Design the fixed ring that joins a robot joint's ring gear to its main bearing and passes 140 N m at peak. Levels count forward from the gear's front face. The gear has a 98.57 mm spigot, reaching 1.4 back from that face, nine 2 mm spring pins every 40° from 23°, and M2 threads at −145, −47, 35 and 133°, all on a 95 mm circle. Its outside is 100 mm across, with a wire groove at −142°, 6.35 mm round and 1.6 deep, that must run on to 1.3, and a 4 mm notch at −52°, as deep, that must run on to 0.3. An earth screw, M2.5, goes into the fixed ring's front slope at −62.5°. The bearing's outer ring, 78 mm across and 6 wide, starts at 1.8 on a 0.3 mm shim. A clamping ring with a 90 mm spigot lands at 4.8, with six M3 screws, each with a sealing patch on its thread, every 60° from 34.5° and two 3 mm dowels at 79.5 and 259.5°, on 85 mm. A carrier 68.4 mm across turns inside. Grease must stay in, and the joint runs about 50 °C above the room. 1,000 a year.

The bearing must stay tight when warm. In aluminium a 78 mm seat would grow about 0.04 mm more than the steel ring over 50 °C, so I take stainless 420, turned from tube.

The seat is 78.01 mm, and a lip 1.5 mm thick with a 74 mm bore carries shim and bearing; the carrier clears it by 2.8 mm. At the rear a 98.6 mm recess centres on the gear's spigot.

At the peak each spring pin bears 140 / (9 × 0.0475) = 327 N, which its hole takes easily. The dowel holes are blind, so no dowel can drop into the gears. An O-ring groove 0.8 mm deep in the rear face runs between the M3 holes and the pins. A second gland round the bearing closes the way past its outer ring. The M3 threads run the full 4.8 mm and open onto the gear's teeth, inside the O-ring, so only the sealing patch on each screw keeps grease from creeping out along them. The M2 heads, 1.3 mm high, sit in counterbores, with their outer edge up to 0.4 mm proud of the slope.

The model, in CadQuery:

```python
"""Front flange. z points forward; the gear's front face, from which the brief counts its levels, lies at z = 41.7."""

import math
import cadquery as cq

BREAK = 0.15  # broken edge at a seam
EDGE = 0.2
SLIP = 0.01  # play of the bearing's outer ring in its seat
PITCH = {2: 0.4, 2.5: 0.45, 3: 0.5, 4: 0.7}  # ISO metric coarse
CLEARANCE = {2: 2.2, 2.5: 2.7, 3: 3.2}  # ISO 273 fine
DRILL_POINT = 118
DRILL_OVERRUN = 0.8  # a drill goes so far past its tap or reamer
REAM_STOCK = 0.1
BODY_D = 100
FLANGE_EDGE_Z = 40.9
SLOPE_FOOT_Z = 46
SLOPE_TOP_Z = 47.6
WALL_PCD = 95  # M2 screws and spring pins
GROOVE_AT, GROOVE_D, GROOVE_DEPTH = -142, 6.35, 1.6  # a round wire groove
GROOVE_TOP_Z = 43
NOTCH_AT = -52
NOTCH_TOP_Z = 42
RING_D = 93
RING_SPIGOT_D, RING_BASE_Z, RING_GAP = 90, 46.5, 0.1
RING_PCD = 85
RING_SCREW_AT = [34.5 + 60 * k for k in range(6)]
RING_DOWEL_AT = [a + 45 for a in RING_SCREW_AT[::3]]
RING_DOWEL_D, RING_DOWEL_L, RING_DOWEL_IN = 3, 6, 2.7
RING_DOWEL_HOLE = RING_DOWEL_L - RING_DOWEL_IN  # blind in the front flange, so that no dowel drops onto the gears
FLANGE_PILOT_D, FLANGE_LIP_D = 98.6, 74
EDGE_SCREW_AT = [-145, -47, 35, 133]
EDGE_SEAT_Z = 45.4
M2_CBORE_D = 4
EARTH_AT, EARTH_PCD, EARTH_SPOT_D, EARTH_Z = -62.5, 96, 3.2, 46.1  # M2.5 hole in the slope
EARTH_DEPTH = 2.5
FLANGE_PIN_AT = [23 + 40 * k for k in range(9)]  # spring pins, which give to the holes' scatter and share the peak torque at 330 N each
DOWEL_D = 2
DOWEL_HOLE = 3.3
CORD, SQUEEZED, GLAND_W = 1, 0.8, 1.3
FACE_ORING_D, FACE_GLAND_W = 89.5, 1.2
MAIN_D = 78
MAIN_Z = 43.5
MAIN_SHIM_T = 0.3
MAIN_SEAT_Z = MAIN_Z - MAIN_SHIM_T
GEAR_TOP_Z = 41.7


def spaced(tool, pcd, angles, z=0, under=False):
    """Copies of a tool on a pitch circle; under: on a face that looks to the rear."""
    seat = cq.Location((pcd / 2, 0, z)) * cq.Location((0, 0, 0), (1, 0, 0), 180 if under else 0)
    copies = [tool.val().moved(cq.Location((0, 0, 0), (0, 0, 1), a) * seat) for a in angles]
    return cq.Workplane(obj=cq.Compound.makeCompound(copies))


def corners(outline):
    """The (radius, z) points of an outline of (diameter, z) or (diameter, z, chamfer)."""
    plain, points = [cq.Vector(p[0] / 2, p[1], 0) for p in outline], []
    for k, p in enumerate(outline):
        here, beside = plain[k], (plain[k - 1], plain[(k + 1) % len(plain)])
        points += [here + (q - here).normalized() * p[2] for q in beside] if len(p) > 2 else [here]
    return [(p.x, p.y) for p in points]


def turned(outline):
    return cq.Workplane("XZ").polyline(corners(outline)).close().revolve(360, (0, 0, 0), (0, 1, 0))


def point_length(d):
    return d / 2 / math.tan(math.radians(DRILL_POINT / 2))


def hole_tool(profile):
    """profile: (diameter, depth) from the mouth inward."""
    end = [(0, -profile[-1][1])] if profile[-1][0] else []
    return turned([(0, 0), *((d, -h) for d, h in profile), *end])


def mouth_of(d, chamfer):
    return [(d + 2 * chamfer, 0), (d, chamfer)] if chamfer else [(d, 0)]


def through_hole(d, depth, chamfer=0):
    return hole_tool([*mouth_of(d, chamfer), (d, depth)])


def blind_hole(d, depth, drill, chamfer=0, flat=False):
    """Tapped or reamed to depth, with the drill's run-out under it."""
    end = depth + DRILL_OVERRUN
    point = [] if flat else [(0, end + point_length(drill))]
    return hole_tool([*mouth_of(d, chamfer), (d, depth), (drill, depth), (drill, end), *point])


def drilled_hole(d, depth, chamfer=0):
    return hole_tool([*mouth_of(d, chamfer), (d, depth), (0, depth + point_length(d))])


def tapped_hole(d, depth, chamfer=0):
    return blind_hole(d, depth, d - PITCH[d], chamfer)


def dowel_hole(d, depth, chamfer=EDGE, flat=False):
    return blind_hole(d, depth, d - REAM_STOCK, chamfer, flat)


def counterbored_hole(screw, d, head, depth):
    return hole_tool([(d, 0), (d, head), (CLEARANCE[screw], head), (CLEARANCE[screw], depth)])


def flute(angle, d, z0, z1):
    """An upright round groove in the outside."""
    centre = BODY_D / 2 - GROOVE_DEPTH + d / 2
    return spaced(cq.Workplane("XY").circle(d / 2).extrude(z1 - z0), 2 * centre, [angle], z0)


MAIN_SEAT_D, MAIN_GLAND_D = MAIN_D + SLIP, MAIN_D + 2 * SQUEEZED
FRONT_FLANGE = [
    (FLANGE_LIP_D, GEAR_TOP_Z), (FLANGE_PILOT_D, GEAR_TOP_Z), (FLANGE_PILOT_D, FLANGE_EDGE_Z, BREAK), (BODY_D, FLANGE_EDGE_Z, BREAK), (BODY_D, SLOPE_FOOT_Z), (RING_D, SLOPE_TOP_Z),
    (RING_SPIGOT_D + 2 * RING_GAP, SLOPE_TOP_Z, EDGE), (RING_SPIGOT_D + 2 * RING_GAP, RING_BASE_Z), (MAIN_GLAND_D, RING_BASE_Z, EDGE), (MAIN_GLAND_D, RING_BASE_Z - GLAND_W),
    (MAIN_SEAT_D, RING_BASE_Z - GLAND_W, EDGE), (MAIN_SEAT_D, MAIN_SEAT_Z), (FLANGE_LIP_D, MAIN_SEAT_Z),
]
FACE_GLAND = (FACE_ORING_D + CORD - FACE_GLAND_W, FACE_ORING_D + CORD + FACE_GLAND_W)

face_gland = (
    cq.Workplane("XY", origin=(0, 0, GEAR_TOP_Z))
    .circle(FACE_GLAND[1] / 2)
    .circle(FACE_GLAND[0] / 2)
    .extrude(SQUEEZED)
)
ring_screw = through_hole(3, RING_BASE_Z - GEAR_TOP_Z, EDGE)
ring_dowel = dowel_hole(RING_DOWEL_D, RING_DOWEL_HOLE, flat=True)
edge_screw = counterbored_hole(2, M2_CBORE_D, SLOPE_TOP_Z - EDGE_SEAT_Z, SLOPE_TOP_Z - GEAR_TOP_Z)
flange_pin = drilled_hole(DOWEL_D, DOWEL_HOLE, BREAK)
earth_spot = cq.Workplane("XY").circle(EARTH_SPOT_D / 2).extrude(SLOPE_TOP_Z - EARTH_Z)
earth_screw = tapped_hole(2.5, EARTH_DEPTH)

result = (
    turned(FRONT_FLANGE)
    .cut(face_gland)  # O-ring
    .cut(spaced(ring_screw, RING_PCD, RING_SCREW_AT, RING_BASE_Z))
    .cut(spaced(ring_dowel, RING_PCD, RING_DOWEL_AT, RING_BASE_Z))
    .cut(spaced(edge_screw, WALL_PCD, EDGE_SCREW_AT, SLOPE_TOP_Z))
    .cut(spaced(flange_pin, WALL_PCD, FLANGE_PIN_AT, GEAR_TOP_Z, under=True))
    .cut(spaced(earth_spot, EARTH_PCD, [EARTH_AT], EARTH_Z))
    .cut(spaced(earth_screw, EARTH_PCD, [EARTH_AT], EARTH_Z))
    .cut(flute(GROOVE_AT, GROOVE_D, FLANGE_EDGE_Z, GROOVE_TOP_Z))
    .cut(flute(NOTCH_AT, GROOVE_D, FLANGE_EDGE_Z, NOTCH_TOP_Z))  # with the groove's cutter
)
```
